A drone's rotor pod is carried by a straight member between two sockets, and I'd like you to settle that member. Both sockets are bored to 40.1 mm and pinch what they hold. Their floors are 248 mm apart; the inner one is 46 mm deep and the outer 44. Measured from the inner floor, plumb 4 mm fitted screws cross at 31 and 219 mm, and these keep the rotor upright.

The rotor lifts with up to 155 N, 307 mm from the inner floor. Power and signal leads run inside, and are drawn through with a plug of 21 x 10.6 mm on them. It works outdoors, in spray. Crews will break these, so a district workshop must be able to fit a new one. We make 1,200 a year, and weight out here matters.

Two round sockets and leads inside call for a plain tube of 40 mm, 247 mm long. At 248 mm it would have no play between the floors, and a tube sawn a tenth too long would keep the fitted screws out. So each end stops 0.5 mm short of its floor, and the holes lie 30.5 and 218.5 mm from the inner end. What remains to choose is the metal and the wall.

In 6061 with a 1 mm wall, the moment where the tube leaves the inner socket is 155 N x 261 mm = 40 N m, and the stress 35 MPa. The cross holes lie at top and bottom, where bending is greatest. At the inner one the reduced section sees about 42 MPa, and the hole's rim perhaps three times that, against a yield of 276. A wall of 2 mm would nearly double the 82 g for strength that isn't needed.

The 38 mm bore passes the plug easily. The tube is sawn from stock, and its two cross holes are reamed to 4.02 mm in line with each other, since they alone set the roll between hinge and pod. Anodising keeps the spray off.

The part in FreeCAD (millimetres):

```python
"""Outer tube. It runs out along Z; the inner socket's floor lies at z = 0, and X is plumb."""

import FreeCAD as App
import Part
from FreeCAD import Vector

FITTED_BORE = 4.02
ROTOR_X = 321                                  # rotor axis from the hinge's face, which lies 14 inboard of the inner socket's floor
TUBE_D = 40
TUBE_WALL = 1
SLEEVE_STOP = 14
MOVING_BOLT_X = 45
SOCKET_FLOOR = -59
MOUNT_BOLT_X = -88
END_PLAY = 0.5                                 # between each end and its socket's floor, since the fitted screws place the tube


def pipe(d, wall, length):
    outer = Part.makeCylinder(d / 2, length)
    return outer.cut(Part.makeCylinder(d / 2 - wall, length))


OUTER_L = ROTOR_X + SOCKET_FLOOR - SLEEVE_STOP - 2 * END_PLAY
OUTER_HOLES = ((MOVING_BOLT_X - SLEEVE_STOP - END_PLAY, FITTED_BORE), (ROTOR_X + MOUNT_BOLT_X - SLEEVE_STOP - END_PLAY, FITTED_BORE))  # from the tube's inner end


def drilled_tube(d, wall, length, holes=()):
    tube = pipe(d, wall, length)
    for z, size in holes:
        tube = tube.cut(Part.makeCylinder(size / 2, d + 2, Vector(-d / 2 - 1, 0, z), Vector(1, 0, 0)))
    return tube


def make_outer_tube():
    return drilled_tube(TUBE_D, TUBE_WALL, OUTER_L, OUTER_HOLES).translated(Vector(0, 0, END_PLAY))


result = make_outer_tube()
Part.show(result)
```
